This front link of a small robot arm is turned about its long axis by a roll reducer and carries a hinged wrist 210.5 mm ahead of the reducer's face. From the wrist's centre, the wrist is 56 mm wide and 35.5 in radius; its right gear ring (Ø60 flange, Ø48 spigot, eight M3 on a 54 circle) seats 31.5 mm out, its left carrier (Ø58 flange, Ø38 spigot, six M3 on 52) 34 mm out, and two motors, 40 mm square and 92 long, lie crosswise 82.5 and 127.5 mm behind with their belts on opposite sides. The reducer has an Ø80 flange with eight M3 on a 74 circle, cables enter along its axis, the tool pulls with 150 N 80 mm beyond the wrist's centre, and 1,500 links a year work in dust and oil mist. The wrist swings 125° to each side of straight, and the corners of its block sweep a radius of 51.5 mm. The gear ring's screws pass through the right cheek into the tapped bend sleeve, which carries the wrist's bearing and lies with a Ø60 flange on the cheek's inner face. A 3 mm dowel clocks the gear ring, and another the reducer. A Ø19 guard tube for the cables is pressed into the link on the reducer's axis. On top, a 42 × 72 mm port plate with six M3 is centred 33.5 mm ahead of the reducer's face, and two tie mounts with an M3 each sit 118.5 mm ahead of it, 19 mm to each side. An earth wire needs an M4 in the motor room.

The link must be a fork in front, a motor room in the middle and a stiff flange behind. I sand-cast it in A356 with a core through the motor room, so all three are one piece with 4 mm walls.

The cheeks stand 57 mm apart, which leaves the wrist 0.5 mm on each side. Both sides are open, so motors and belts go in from the side, and screwed covers close them. The body is 92 mm high over the motors and tapers to cheeks of 36 mm radius.

At the reducer the tool's pull makes 150 × 0.2905 = 44 N m. The most loaded of the eight screws sees about 2 × 44 / (8 × 0.037) = 300 N, and the web behind them is 7.5 mm thick.

The right and left wrist seats are bored in one set-up, because gears and bearings share that axis. On the right, a 3 mm ring of cheek is left for the gear ring to clamp.

The part in CadQuery (millimetres):

```python
"""Forearm. The origin lies on its long axis, 94.5 behind the reducer's face and 305 behind the wrist's centre; x runs to the back, y to the right and z up."""

import math
import cadquery as cq

FOREARM_LENGTH = 305
DRAFT = 1.2
SLOPE = math.tan(math.radians(DRAFT))
WALL = 4
LEAD = 0.5  # lead-in chamfer of bores and spigots
THREAD_PITCH = {3: 0.5, 4: 0.7, 5: 0.8, 6: 1, 8: 1.25, 10: 1.5, 12: 1}
CLEARANCE = {3: 3.4, 4: 4.5, 5: 5.5, 6: 6.6, 8: 9}
DOWEL = {3: 8, 4: 10}  # diameter and length; half of it is pressed into the link
ZERO_PIN = 4  # the gauge pin that sets an axis to zero, in a pair of holes or notches across the joint
HOUSING_FRONT = -92
WRIST_X = -FOREARM_LENGTH
FOREARM_BACK, FOREARM_STEP, FOREARM_KNEE, FOREARM_HIGH = HOUSING_FRONT - 1, -105, -222, 46
FOREARM_HALF, FOREARM_BACK_HALF, CHEEK_R, POCKET_HALF, WRIST_GAP = 40, 51, 36, 32.5, 28.5
KNEE_R = 200
FOREARM_SCREWS = [(-337.6, 0), *[(x, s * z) for x, z in ((-295, 33.5), (-222, 42), (-155, 42), (-110, 36)) for s in (1, -1)]]
PORT_X, PORT_PLATE, PORT_SEAT = -128, (42, 72), FOREARM_HIGH + 1.5


class Reducer:
    """A strain wave unit. z = 0 under its flange; the input side is +z."""

    def __init__(self, flange, body, screws, output_screws, dowel):
        self.flange = flange
        self.body = body
        self.screws = screws  # count, thread, circle, first angle
        self.output_screws = output_screws
        self.dowel = dowel  # diameter, radius and angle of the pin that clocks the output


SIZE_17 = Reducer(80, 64, (6, 4, 54, 30), (8, 3, 74, 22.5), (3, 36, 0))  # hollow hat type: the flange is its output, z = 0 on its face
BEND_17 = Reducer(60, 48, (8, 3, 54, 22.5), (12, 3, 22, 15), (3, 27, 0))  # a flat cup, as a bare gear set; the dowel clocks its spline
BEND_SPAN, TWIST_SPAN = 82.5, 127.5  # for belts of 240 and 375
WRIST_PLATE_SLOTS = [(12, 30), (12, -30)]
ROLL_SEAT = FOREARM_BACK - 1.5
WRIST_SEAT = 34
CROSS_FLANGE, CROSS_SCREWS = 58, (6, 3, 52, 30)
BEND_SEAT = 31.5
RIGHT = cq.Location((0, 0, 0), (1, 0, 0), -90)
LEFT = cq.Location((0, 0, 0), (1, 0, 0), 90)
BACK = cq.Location((0, 0, 0), (0, 1, 0), 90)


def polar(r, angle):
    return r * math.cos(math.radians(angle)), r * math.sin(math.radians(angle))


def circle_of(count, diameter, first=0):
    return [polar(diameter / 2, first + 360 * k / count) for k in range(count)]


def corners(a, b):
    return [(u * a, v * b) for u in (1, -1) for v in (1, -1)]


def spots(frame, points, z=0):
    """A place at each (x, y) of a frame, at height z."""
    return [frame * cq.Location((x, y, z)) for x, y in points]


def copies(tool, places):
    """The same body at each place."""
    return cq.Workplane().newObject([tool.val().moved(place) for place in places])


def round_corners(sketch, points):
    """Rounds the corner at each (x, y, radius)."""
    for x, y, radius in points:
        sketch.reset().vertices(cq.selectors.NearestToPointSelector((x, y, 0))).fillet(radius)
    return sketch.reset()


def rounded_polygon(points):
    """A sketch through (x, y) corners; a third number rounds that corner."""
    flat = [p[:2] for p in points]
    return round_corners(cq.Sketch().polygon([*flat, flat[0]]), [p for p in points if len(p) == 3])


def across(side_view, half):
    """A side view, extruded so far to both sides of the long axis."""
    return cq.Workplane("XZ", origin=(0, half, 0)).placeSketch(side_view).extrude(2 * half)


def turned(profile):
    """A body of revolution about z, from (radius, z) corners."""
    return cq.Workplane("XZ").polyline(profile).close().revolve(360, (0, 0), (0, 1))


def cheek_boss(radius, high, edge=0.5):
    """Faced at z = 0. Its edge is cast at 45 degrees, so that facing leaves it broken."""
    return turned([(0, 0), (radius - edge, 0), (radius, edge), (radius, high), (0, high)])


class Holes:
    """Like holes. Each place has its z out of the face."""

    def __init__(self, name, kind, places, d, depth, through=False, above=0, point=140, chip_room=2.5):
        self.name = name
        self.kind = kind  # drill, tap, ream, mill (flat floor) or bore (flat floor, H7, with a lead-in)
        self.places = places
        self.d = d
        self.depth = depth
        self.through = through
        self.above = above  # metal that stands over the mouth
        self.point = point  # the drill's point angle
        self.chip_room = chip_room  # pitches that a blind hole is drilled past the tap's tip

    @property
    def drill(self):
        return {"tap": round(self.d - THREAD_PITCH.get(self.d, 0) + 0.01, 1), "ream": self.d - 0.2}.get(self.kind, self.d)

    @property
    def drilled(self):
        """Depth of the drill's full diameter."""
        return self.depth + (0 if self.through else {"tap": self.chip_room * THREAD_PITCH.get(self.d, 0), "ream": 0.8}.get(self.kind, 0))


def cut_holes(body, table):
    """Takes the holes of a table out of a body."""
    for holes in table:
        r, core = holes.d / 2, holes.drill / 2
        lead = LEAD if holes.kind in ("bore", "ream") else 0
        profile = [(0, holes.above + 0.01), (r + lead, holes.above + 0.01), *([(r + lead, 0), (r, -lead)] if lead else []), (r, -holes.depth)]
        if holes.through or holes.kind in ("mill", "bore"):
            profile.append((0, -holes.depth))
        else:
            if core < r:
                profile += [(core, -holes.depth), (core, -holes.drilled)]
            profile.append((0, -holes.drilled - core / math.tan(math.radians(holes.point / 2))))
        body = body.cut(copies(turned(profile), holes.places))
    return body


def pattern(screws):
    count, _, circle, first = screws
    return circle_of(count, circle, first)


def dowel_place(unit, face):
    return face * cq.Location((*polar(*unit.dowel[1:]), 0))


def dowel_hole(d, place):
    return Holes("dowel hole", "ream", [place], d, DOWEL[d] / 2)


def zero_notch(place, length):
    return Holes("zero notch", "mill", [place], ZERO_PIN, length)


def taper_angle(inset=0):
    """Direction from the wrist's centre to the point where the taper touches the round cheek."""
    run, high = FOREARM_KNEE - WRIST_X, FOREARM_HIGH - inset
    return math.degrees(math.atan2(high, run) + math.acos((CHEEK_R - inset) / math.hypot(run, high)))


def forearm_outline(inset=0, back=FOREARM_BACK, corner=0):
    """Side view of the forearm: level to the knee, then tapering to the round cheek."""
    high, end = FOREARM_HIGH - inset, back - inset
    x, z = polar(CHEEK_R - inset, taper_angle(inset))
    outline = (
        cq.Workplane()
        .moveTo(WRIST_X + x, -z)
        .lineTo(FOREARM_KNEE, -high)
        .lineTo(end, -high)
        .lineTo(end, high)
        .lineTo(FOREARM_KNEE, high)
        .lineTo(WRIST_X + x, z)
        .threePointArc((WRIST_X - CHEEK_R + inset, 0), (WRIST_X + x, -z))
        .close()
    )
    rounds = [(FOREARM_KNEE, s * high, KNEE_R - inset) for s in (1, -1)]
    if corner:
        rounds += [(end, s * high, corner - inset) for s in (1, -1)]
    return round_corners(cq.Sketch().face(outline.val()), rounds)


def way_out(x, z):
    """Angle of the shortest way from a cover screw out through the forearm's outline."""
    if z == 0:
        return 180
    taper = taper_angle()
    knee_centre = FOREARM_KNEE + KNEE_R * math.tan(math.radians(taper - 90) / 2)
    angle = math.degrees(math.atan2(abs(z) - FOREARM_HIGH + KNEE_R, x - knee_centre))
    return math.copysign(min(max(angle, 90), taper), z)


def notch(x, z, width, length=30):
    """A slot from a cover screw out through the nearest edge of the outline."""
    angle, half = way_out(x, z), FOREARM_HALF + 2
    dx, dz = polar(length / 2, angle)
    return (
        cq.Workplane("XZ", origin=(0, half, 0))
        .pushPoints([(x + dx, z + dz)])
        .slot2D(length + width, width, angle)
        .extrude(2 * half)
    )


def forearm_middle(inset):
    """Side view of the part between the cheeks: a round nose over the front motor, clear of the wrist's swing."""
    step, nose, high = FOREARM_KNEE - 2 + inset, FOREARM_KNEE - 33 + inset, 31 - inset
    return rounded_polygon([(-60, -60), (-60, 60), (step + 2, 60), (step, high, 3), (nose + 1, high - 2, 24 - inset), (nose, 0), (nose + 1, 2 - high, 24 - inset), (step, -high, 3), (step + 2, -60)])


FORK = cq.Location((WRIST_X, 0, 0))


def right(y):
    """A face that looks to +y. Its x is the link's x, its y the link's -z."""
    return cq.Location((0, y, 0)) * RIGHT


def left(y):
    """A face that looks to -y, so far to the left. Its x and y are the link's x and z."""
    return cq.Location((0, -y, 0)) * LEFT


def forearm_skin():
    flare = 60 * SLOPE
    fork = (
        cq.Workplane("YZ", origin=(-360, 0, 0))
        .polyline([(POCKET_HALF, 0), (POCKET_HALF + flare, 55), (-POCKET_HALF - flare, 55), (-POCKET_HALF, 0)])
        .close()
        .extrude(160)
        .cut(across(forearm_middle(0), FOREARM_HALF))
        .edges()
        .filter(lambda e: abs(e.Center().y) > WRIST_GAP and e.Center().x > WRIST_X + CHEEK_R)
        .fillet(2.5)
    )
    fork = fork.mirror("XY", union=True)
    fork = fork.cut(copies(cheek_boss(CHEEK_R - 0.4, 10), [FORK * right(WRIST_GAP), FORK * left(WRIST_GAP)]))

    # the rear flange is as wide as the covers
    wide, high = FOREARM_BACK_HALF, FOREARM_HIGH
    flange = (
        cq.Workplane("YZ", origin=(FOREARM_STEP, 0, 0))
        .placeSketch(rounded_polygon([(wide + 1, 0), (wide, high, 5), (-wide, high, 5), (-wide - 1, 0), (-wide, -high, 5), (wide, -high, 5)]))
        .extrude(FOREARM_BACK - FOREARM_STEP)
    )

    length, width = PORT_PLATE
    spread = 3 * math.tan(math.radians(15))
    foot = cq.Sketch().rect(length + 2 * spread, width + 2 * spread).vertices().fillet(4 + spread).reset()
    port_seat = cq.Workplane("XY", origin=(PORT_X, 0, PORT_SEAT - 3)).placeSketch(foot).extrude(3, taper=15)
    return across(forearm_outline(), FOREARM_HALF).cut(fork).union(flange).union(port_seat)


ROLL_UNIT = cq.Location((ROLL_SEAT, 0, 0)) * BACK
BEND_MOTOR = FORK * cq.Location((BEND_SPAN, 0, 0)) * right(FOREARM_HALF)
TWIST_MOTOR = FORK * cq.Location((TWIST_SPAN, 0, 0)) * left(FOREARM_HALF)
PORT, PORT_SCREWS, PORT_OPENING = cq.Location((PORT_X, 0, PORT_SEAT)), [*corners(12, 31), (17, 0), (-17, 0)], (25, 54)
TIE_MOUNTS = [cq.Location((-213, y, FOREARM_HIGH - 0.5)) for y in (19, -19)]
EARTH_X, EARTH_Z = -140, -34
FOREARM_EARTH = cq.Location((EARTH_X, 0, EARTH_Z)) * left(FOREARM_HALF)
FOREARM_WEB = 9


def forearm_room():
    room = across(forearm_outline(WALL, FOREARM_BACK - FOREARM_WEB + WALL, 7), FOREARM_HALF + 1)
    room = room.intersect(across(forearm_middle(WALL), FOREARM_HALF + 1))
    for x, z in FOREARM_SCREWS:
        room = room.cut(notch(x, z, 7.5))
    block = cq.Workplane().box(18, 2 * FOREARM_HALF + 4, 18).edges("|Y").fillet(4)
    for x, z in FOREARM_SCREWS[-2:]:
        room = room.cut(block.translate((x + 5, 0, z + math.copysign(5, z))))
    for s in (1, -1):
        room = room.cut(cq.Workplane().box(16, 10, 2 * FOREARM_HIGH).translate((FOREARM_STEP + 4, s * FOREARM_HALF, 0)))
    for motor in (BEND_MOTOR, TWIST_MOTOR):  # ledges under the motor plates
        ledges = spots(motor, [(x, y + math.copysign(7, y)) for x, y in WRIST_PLATE_SLOTS])
        room = room.cut(copies(cq.Workplane().box(26, 26, 14), ledges))
    room = room.cut(cq.Workplane().box(10, 14, 18).translate((EARTH_X, -FOREARM_HALF, EARTH_Z - 4)))
    opening = (
        cq.Workplane("XY", origin=(PORT_X, 0, PORT_SEAT + 1))
        .rect(*PORT_OPENING)
        .extrude(-12)
        .edges("|Z")
        .fillet(5)
    )
    return room.union(opening)


CARRIER_SPIGOT, GUARD_SEAT = 38, 19
CHEEK_WEB, SPLINE_WAY = BEND_SEAT - WRIST_GAP, BEND_17.body + 0.3  # the ring of the right cheek that is clamped between the bend sleeve and the circular spline
FOREARM_HOLES = [
    Holes("reducer pilot", "bore", [FORK * right(FOREARM_HALF)], BEND_17.flange, FOREARM_HALF - BEND_SEAT),
    Holes("spline way", "mill", [FORK * right(BEND_SEAT)], SPLINE_WAY, CHEEK_WEB + 0.1, True),
    Holes("spline screws", "drill", spots(FORK * right(BEND_SEAT), pattern(BEND_17.screws)), CLEARANCE[3], CHEEK_WEB + 0.1, True),
    Holes("spline dowel hole", "ream", [dowel_place(BEND_17, FORK * right(BEND_SEAT))], BEND_17.dowel[0], CHEEK_WEB + 0.1, True),
    zero_notch(FORK * left(FOREARM_HALF) * cq.Location((0, -CHEEK_R - 0.7, 0)), FOREARM_HALF - WRIST_GAP + 0.3),
    Holes("earth screw", "tap", [FOREARM_EARTH], 4, 7.1, True),
    Holes("carrier seat", "mill", [FORK * left(FOREARM_HALF)], CROSS_FLANGE + 0.6, FOREARM_HALF - WRIST_SEAT),
    Holes("carrier pilot", "bore", [FORK * left(WRIST_SEAT)], CARRIER_SPIGOT, WRIST_SEAT - WRIST_GAP + 0.1, True),
    Holes("flange screws", "tap", spots(FORK * left(WRIST_SEAT), pattern(CROSS_SCREWS)), 3, WRIST_SEAT - WRIST_GAP + 0.1, True),
    *[Holes("cover screws", "tap", spots(side(FOREARM_HALF), FOREARM_SCREWS), 3, 5.8) for side in (left, right)],
    *[Holes("motor plate screws", "tap", spots(motor, WRIST_PLATE_SLOTS), 4, 7.5, True) for motor in (BEND_MOTOR, TWIST_MOTOR)],
    Holes("roll reducer pilot", "bore", [cq.Location((FOREARM_BACK, 0, 0)) * BACK], SIZE_17.flange, FOREARM_BACK - ROLL_SEAT),
    Holes("guard tube seat", "ream", [ROLL_UNIT], GUARD_SEAT, FOREARM_WEB - 1, True),
    Holes("roll reducer screws", "tap", spots(ROLL_UNIT, pattern(SIZE_17.output_screws)), 3, 7),
    dowel_hole(3, dowel_place(SIZE_17, ROLL_UNIT)),
    zero_notch(cq.Location((FOREARM_BACK, 0, -FOREARM_HIGH)) * BACK, 6),
    Holes("port plate screws", "tap", spots(PORT, PORT_SCREWS), 3, 6.6),
    Holes("tie mount seats", "mill", [p * cq.Location((2, 0, 0)) for p in TIE_MOUNTS], 16, 0, above=1.5),
    Holes("tie mount screws", "tap", TIE_MOUNTS, 3, WALL, True),
]

forearm = forearm_skin().cut(forearm_room())
result = cut_holes(forearm, FOREARM_HOLES)
```
